The top of an outer-rotor drone motor joins a steel ring, a shaft and a propeller hub, and moves cooling air out of the motor. Heights count from its seam with the ring, which has a 143.4 mm bore, a 147.9 mm outside and eight M2 screws 4.5 mm below the seam. Forty-two magnets, 8.6 mm wide, line the ring from 10 mm below the seam. The hub seats 12.5 mm above it with four M5 screws on a 27 mm square; the shaft is 18 mm across with a 22 × 3 mm flange at the hub's seat. A bearing shim lies 4 mm below the seam, and coils reach to 5.4 mm below it between radii of 54 and 66 mm. The stator's plates are 138 mm across and begin 10.15 mm below the seam, under a 1.2 mm insulator. It passes 36.2 N m and 560 N of lift at up to 2,433 rpm, in spray and wash water; 20,000 a year.

Lift should not depend on a press fit, so the shaft's flange sits in a 3 mm recess on top and the cap pushes up against it. A nose below reaches the bearing shim.

I forge the cap in 6061 with its boss and vanes, treat it to T6, then turn the fits and mill the vents. The web thins from 4 mm at the boss to about 2.2 mm outside. Peak torque makes only 36,200 / (2π × 26² × 4) = 2.1 MPa of shear at the boss.

Sixteen vanes, up to 7 mm deep, throw air through sixteen vents of 20.5 × 8 mm, placed midway between them. A skirt 11.5 mm long centres the ring with 0.08 mm of play. Lips at its end leave 42 seats, each 8.8 mm wide, which space the magnets. The hub's threads run through the 12.5 mm boss.

The model, in CadQuery:

```python
"""Rotor cap."""

import math
import cadquery as cq

MOTOR_D = 147.9
MOTOR_H = 63.5
POLES = 42
STATOR_D = 138
AIR_GAP = 0.5
MAGNET_T = 2.2
MAGNET_W = 8.6
RING_BORE = STATOR_D + 2 * (AIR_GAP + MAGNET_T)
RING_Z, RING_H, RING_SCREWS, RING_SCREW_DROP = 12.5, 38.5, 8, 4.5
SEAM_Z = RING_Z + RING_H
CAP_H, CAP_EDGE_R, CAP_CROWN, CAP_SEAT_R = MOTOR_H - SEAM_Z, 72, 1, 26
VENTS, VENT_L, VENT_H, VENT_Z = 16, 20.5, 8, 5.2
CAP_ROOM_R, CAP_WEB, CAP_SPIGOT, CAP_SKIRT, CAP_SKIRT_R, CAP_LIP = 68, (8.5, 9.4), 8, 11.5, 69.7, 1.5
CAP_BOSS_R, CAP_NOSE_R, CAP_NOSE, VANE_T, VANE_H = 25, 11.3, 4, 3, 7
FORGE_DRAFT, FORGE_STOCK = 3, 1  # the cap is solution treated, quenched and aged to T6 between forging and machining
SHAFT_SEAT_D = 18
FLANGE_D = 22
FLANGE_T = 3
SPIGOT_PLAY = 0.08
HUB_SCREW_PITCH = 27
HUB_SCREWS = [(x * HUB_SCREW_PITCH / 2, y * HUB_SCREW_PITCH / 2) for x, y in ((1, 1), (-1, 1), (-1, -1), (1, -1))]


def tan(degrees):
    return math.tan(math.radians(degrees))


def around(tool, count, start=0):
    """Copies of a tool, evenly spaced about Z."""
    shape = tool.val()
    return cq.Workplane("XY").polarArray(0, start, 360, count).eachpoint(lambda loc: shape.moved(loc))


def cap_outside():
    """Radius and height from the seam with the ring, from the hub's seat to the end of the skirt."""
    spigot = (RING_BORE - SPIGOT_PLAY) / 2
    return [(CAP_SEAT_R, CAP_H), (CAP_EDGE_R, CAP_H - CAP_CROWN), (MOTOR_D / 2, 0), (spigot, 0), (spigot, 0.4 - CAP_SKIRT), (spigot - 0.4, -CAP_SKIRT)]


def cap_bore():
    """The shaft's seat, from the nose up to the recess for its flange."""
    seat, recess, floor = SHAFT_SEAT_D / 2, FLANGE_D / 2 + 0.25, CAP_H - FLANGE_T
    return [(seat, -CAP_NOSE), (seat, floor - 0.5), (seat + 0.5, floor), (recess, floor), (recess, CAP_H)]


def cap_hollow():
    """The forged inside of the cap, round its boss and its fan vanes."""
    low, nose, wall = -CAP_SKIRT - FORGE_STOCK, -CAP_NOSE - FORGE_STOCK, tan(FORGE_DRAFT)
    # radius, height and corner radius
    corners = [
        (CAP_NOSE_R + FORGE_STOCK / 2, nose, 1.5),
        (CAP_NOSE_R + FORGE_STOCK, 0, 2),
        (CAP_BOSS_R, 0, 2),
        (CAP_BOSS_R + 0.8, CAP_WEB[0], 3),
        (CAP_ROOM_R, CAP_WEB[1], 2),
    ]
    profile = cq.Sketch().polygon([
        (0, nose),
        *[(r, z) for r, z, _ in corners],
        (CAP_ROOM_R + (CAP_WEB[1] - low) * wall, low),
        (0, low),
        (0, nose),
    ])
    for r, z, radius in corners:
        profile = profile.reset().vertices(cq.selectors.NearestToPointSelector((r, z, 0))).fillet(radius)
    hollow = cq.Workplane("XZ").placeSketch(profile.reset()).revolve(360, (0, 0, 0), (0, 1, 0))

    foot, root = CAP_WEB[1] - VANE_H, VANE_T / 2 + (VANE_H + 1) * tan(5)
    vane = (
        cq.Workplane("YZ", origin=(CAP_BOSS_R - 1, 0, 0))
        .polyline([(-VANE_T / 2, foot), (VANE_T / 2, foot), (root, CAP_WEB[1] + 1), (-root, CAP_WEB[1] + 1)])
        .close()
        .extrude(CAP_EDGE_R - CAP_BOSS_R)
        .edges("|X and <Z")
        .fillet(1)
    )
    return hollow.cut(around(vane, VENTS))


vent = (
    cq.Workplane("YZ", origin=(CAP_ROOM_R - 3, 0, VENT_Z))
    .slot2D(VENT_L, VENT_H)
    .extrude(12)
)

# seats between the lips that space the magnets
seats = (
    cq.Workplane("XY", origin=(0, 0, -CAP_SKIRT))
    .polarArray(CAP_SKIRT_R, 0, 360, POLES)
    .rect(8, MAGNET_W + 0.2)
    .extrude(CAP_LIP)
)

ring_screw = (
    cq.Workplane("YZ", origin=(MOTOR_D / 2, 0, -RING_SCREW_DROP))
    .circle(1)
    .extrude(-6.5)
)

cap = (
    cq.Workplane("XZ")
    .polyline([*cap_bore(), *cap_outside(), (CAP_SKIRT_R, -CAP_SKIRT), (CAP_SKIRT_R, -CAP_SPIGOT), (CAP_BOSS_R, -CAP_SPIGOT), (CAP_BOSS_R, -CAP_NOSE)])
    .close()
    .revolve(360, (0, 0, 0), (0, 1, 0))
    .cut(cap_hollow())
    .cut(around(vent, VENTS, 180 / VENTS))
    .cut(seats)
    .cut(around(ring_screw, RING_SCREWS))
    .faces(">Z")
    .workplane(origin=(0, 0, CAP_H))
    .pushPoints(HUB_SCREWS)
    .hole(5)
)

result = cap
```
